A window cleaning robot has one power button in its sloping top. It passes a finger's push to a switch on a board below.

Heights are from the board's upper face, on the button's axis.
- Switch: key 3.5 mm across, top at 5 mm, travel 0.25 mm, force 3.5 N.
- Shell guide: round bore, 15.5 mm at the outer face and widening downward by 0.6 degrees a side. Its lower end is at 11.4 mm.
- A slot 1.9 mm wide runs 4.5 mm up from that end, through the guide's wall on the high side.
- The shell's outer face crosses the axis at about 19 mm and slopes by about 19 degrees. The button must lie flush with it and keep its heading.
- It goes in from below before the board, and must not come out at the top.
- It shows the power symbol, and sees rain and wet fingers.
- 50,000 a year.

Because the face slopes, a button that turned would stand proud on one side. A rib 1.6 mm wide on the high side therefore runs in the guide's slot, with 0.15 mm of play each way.

The cap is 15.1 mm across at the top and has the bore's 0.6 degree draft, so the gap stays 0.2 mm all the way down. An 18 mm flange under the guide keeps it in. It sits 0.3 mm below the guide's end, so the guide doesn't press the button onto the switch.

ABS is moulded with the parting under the flange. The cap is hollow, with a roof of about 1.7 mm, to avoid a thick lump that would sink. A cross of two ribs, up to 8 mm long and about 1.2 mm thick at the roof, reaches down to the switch key and carries the 3.5 N straight from the roof. The power symbol is sunk 0.3 mm into the face by the mould, so there is no print to wear off.

The button doesn't keep water out: rain can creep through the 0.2 mm gap and the slot to the switch and its board, where it could corrode an open switch's contacts or, on bare solder joints, pass for a push. The board's designer is therefore asked for a sealed switch (IP67) with the same key, 5 mm height, travel and force, and for a protective lacquer over the board and its solder joints, kept off the plug contacts. The button's cross ends at 5 mm, on the key of that switch.

The part in build123d (millimetres):

```python
"""Button. z = 0 is the window pane: the board's upper face lies at z = 66.6, the button's axis at x = 0, y = 50, and its high side toward -y."""

import math
from functools import cache
from build123d import *

DRAFT = 1
TOP_LINE = [(0, 95), (23, 93), (39, 89.3), (56, 83.5), (77, 76.7), (101, 71), (123, 67.5), (145, 65)]  # (y, z)
CROWN_R = 800
BUTTON_Y, BUTTON_D = 50, 15
BUTTON_SEAT, BUTTON_PLAY, BUTTON_FLANGE_T = 78, 0.3, 1.2  # end of the button's guide, and the flange under it
BUTTON_RIB_W, BUTTON_RIB_H = 1.6, 4  # runs in a slot of the guide and keeps the slanted cap from turning
BUTTON_Z = BUTTON_SEAT - BUTTON_PLAY - BUTTON_FLANGE_T
BOARD_T = 1.6
KEY_Z = 65
SWITCH_H = 5  # a sealed switch, since water passes the button's gap


def tapered(outline, z_wide, z_narrow, angle=DRAFT):
    """A drafted extrusion of an outline, which has its drawn size at z_wide."""
    solid = Solid.extrude_taper(outline.face(), Vector(0, 0, abs(z_narrow - z_wide)), angle)
    return (solid if z_narrow > z_wide else solid.mirror(Plane.XY)).moved(Pos(Z=z_wide))


def slab(outline, z0, z1):
    """A straight extrusion of an outline between two heights."""
    return Compound([Solid.extrude(face, (0, 0, z1 - z0)).moved(Pos(Z=z0)) for face in outline.faces()])


def posts(spots, d, z_root, z_tip, angle=0.7):
    """Drafted bosses, or cores, that have the diameter d at their tips."""
    high = abs(z_tip - z_root)
    root = d / 2 + high * math.tan(math.radians(angle))
    return [Solid.make_cone(root, d / 2, high, Plane((x, y, z_root), z_dir=(0, 0, z_tip - z_root))) for x, y in spots]


def pins(spots, d, z0, z1):
    """Plain cylinders."""
    return [Solid.make_cylinder(d / 2, abs(z1 - z0), Plane((x, y, min(z0, z1)))) for x, y in spots]


def turned(*profile):
    """A solid of revolution about z from (radius, z) corners."""
    return Solid.revolve(Face(Wire.make_polygon([(r, 0, z) for r, z in profile])), 360, Axis.Z)


def tube(r0, r1, z0, z1):
    return turned((r0, z0), (r1, z0), (r1, z1), (r0, z1))


def oblong(length, width, at=(0, 0), angle=0):
    with BuildSketch() as outline:
        with Locations(at):
            SlotOverall(length, width, rotation=angle)
    return outline.sketch


def rounded(corners, radius, grow=0):
    with BuildSketch() as outline:
        Polygon(*corners, align=None)
        fillet(outline.vertices(), radius)
        if grow:
            offset(amount=grow)
    return outline.sketch


def oblong_box(length, width, at, radius, grow=0):
    x, y = at
    return rounded([(x + s * length / 2, y + t * width / 2) for s, t in ((-1, -1), (1, -1), (1, 1), (-1, 1))], radius, grow)


@cache
def below_top(depth=0):
    """All that lies under the crowned top face, lowered by depth."""
    line, end = [(-y, z) for y, z in TOP_LINE[:0:-1]] + TOP_LINE, TOP_LINE[-1][0]
    with BuildPart() as body:
        for x in (-75, 0, 75):
            with BuildSketch(Plane.YZ.offset(x)):
                with BuildLine():
                    crest = Spline(*[(y, z - depth - x * x / (2 * CROWN_R)) for y, z in line])
                    Polyline(crest @ 1, (end, 0), (-end, 0), crest @ 0)
                make_face()
        loft()
    return body.part


def button_rib(grow=0, reach=1.4):
    """Outline of the rib on the button's high side, or of its slot."""
    return oblong_box(BUTTON_RIB_W + 2 * grow, reach + 1, (0, BUTTON_Y - BUTTON_D / 2 - (reach - 1) / 2), 0.4)


spot, stem_end = [(0, BUTTON_Y)], KEY_Z + BOARD_T + SWITCH_H
with BuildPart() as symbol:
    add(tube(3.7, 4.7, BUTTON_SEAT, 100).moved(Pos(0, BUTTON_Y)))
    add(slab(oblong_box(3.6, 4, (0, BUTTON_Y + 4), 0.5), BUTTON_SEAT, 100), mode=Mode.SUBTRACT)
    add(slab(oblong(4.5, 1, (0, BUTTON_Y + 3.4), 90), BUTTON_SEAT, 100))
    add(below_top(0.3), mode=Mode.SUBTRACT)
with BuildPart() as button:
    add(posts(spot, BUTTON_D, BUTTON_Z + 0.8, 90, 0.6))
    add(below_top(), mode=Mode.INTERSECT)
    fillet(button.faces().sort_by(Axis.Z)[-1].edges(), 0.4)
    add(pins(spot, BUTTON_D + 3, BUTTON_Z, BUTTON_Z + BUTTON_FLANGE_T))  # flange under the guide
    add(tapered(button_rib(), BUTTON_Z + 0.8, BUTTON_SEAT + BUTTON_RIB_H, 0.6))
    add(posts(spot, BUTTON_D - 3, BUTTON_Z - 0.7, 90)[0] & below_top(1.7), mode=Mode.SUBTRACT)
    for turn in (0, 90):  # ribbed stem on the switch
        add(tapered(oblong(8, 1.3, spot[0], turn), 88, stem_end, 0.55) & below_top(1.1))
    add(symbol.part, mode=Mode.SUBTRACT)

result = button.part
```
